We need six brackets a year to join a robot's thigh, a 20 mm square tube with 2 mm walls, to the joint module at its knee. The module offers a flat pad 33 mm from the knee axis, 34 mm wide across the axis and 18 mm long along it, with four M3 threads spaced 26 mm across and 11 mm along; the tube points straight at the pad's middle and is cut to suit. A 3.5 mm wiring loom runs from the tube into a slot in the pad that reaches 3 mm to one side of its middle and 7.6 mm to the other, and the foot pushes up with 145 N, 35 mm beyond the knee axis and 40 mm to the side of the tube.

The foot's push bends the joint at the tube's end by 145 N × 72 mm = 10.4 Nm and twists it by 5.8 Nm. I mill the bracket from one piece of 7075-T6.

- **Flange:** 4 mm thick, 40 × 20 mm, with four M3 clearance holes. Two lips, 2 mm high and 34.1 mm apart, straddle the pad and locate the bracket across it. Along the knee axis only the screws locate it, to 0.2 mm either way.
- **Tenon:** 15.9 mm square and 22 mm long, bonded inside the tube's 16 mm bore. Bending at its root is about 16 MPa.
- **Screw heads:** with the threads 26 mm apart, M3 cap heads clear the tube's sides by 0.25 mm.
- **Wire way:** a 6 mm hole through tenon and flange, 1.5 mm off centre. The offset leaves 6.4 mm of metal on the other side for an M3 thread, whose screw secures the tube if the bond fails.

The model, in CadQuery:

```python
"""Knee bracket."""

import cadquery as cq

CLEAR = {2.5: 2.9, 3: 3.4, 4: 4.5, 5: 5.5, 6: 6.6, 8: 9}


def grid(dx, dy, x=0, y=0):
    return [(x + i * dx / 2, y + j * dy / 2) for i, j in ((1, 1), (-1, 1), (-1, -1), (1, -1))]


def below(z):
    """A face at z that looks down; its y is the piece's -y."""
    return cq.Workplane(cq.Plane((0, 0, z), (1, 0, 0), (0, 0, -1)))


def beside(x):
    """A face at x that looks along x; its x is the piece's z."""
    return cq.Workplane(cq.Plane((x, 0, 0), (0, 0, 1), (1, 0, 0)))


PAD_X = 33
PAD_W = 34
SMALL_GROMMET_D = 6
PAD_SCREWS = grid(11, 26)  # along and across the module
LINK_FLANGE = 4  # under the heads of the four pad screws
SADDLE_SLOT = PAD_W + 0.1
TUBE_W = 20
TUBE_WALL = 2
TENON_L = 22
TENON_W = TUBE_W - 2 * TUBE_WALL - 0.1
BRACKET_W, BRACKET_KEY, BRACKET_SHOULDER = 40, 2, PAD_X + LINK_FLANGE
WIRE_WAY_D, WIRE_WAY_Z = SMALL_GROMMET_D, 1.5  # through the tenon and the flange
TENON_THREAD = 7.5  # down into the wire way

flange = (
    beside(PAD_X - BRACKET_KEY)
    .rect(TUBE_W, BRACKET_W)
    .extrude(BRACKET_KEY + LINK_FLANGE)
    .edges("|X")
    .fillet(2)
)
saddle = beside(PAD_X - BRACKET_KEY).rect(2 * TUBE_W, SADDLE_SLOT).extrude(BRACKET_KEY)
tenon = beside(BRACKET_SHOULDER).rect(TENON_W, TENON_W).extrude(TENON_L)

bracket = (
    flange.cut(saddle)
    .union(tenon)
    .copyWorkplane(beside(BRACKET_SHOULDER))
    .pushPoints(PAD_SCREWS)
    .hole(CLEAR[3], LINK_FLANGE)
    .copyWorkplane(beside(BRACKET_SHOULDER + TENON_L))
    .pushPoints([(WIRE_WAY_Z, 0)])
    .hole(WIRE_WAY_D, TENON_L + LINK_FLANGE)
    .copyWorkplane(below(-TENON_W / 2))
    .pushPoints([(BRACKET_SHOULDER + TENON_L / 2, 0)])
    .hole(3, TENON_THREAD)
)

result = bracket
```
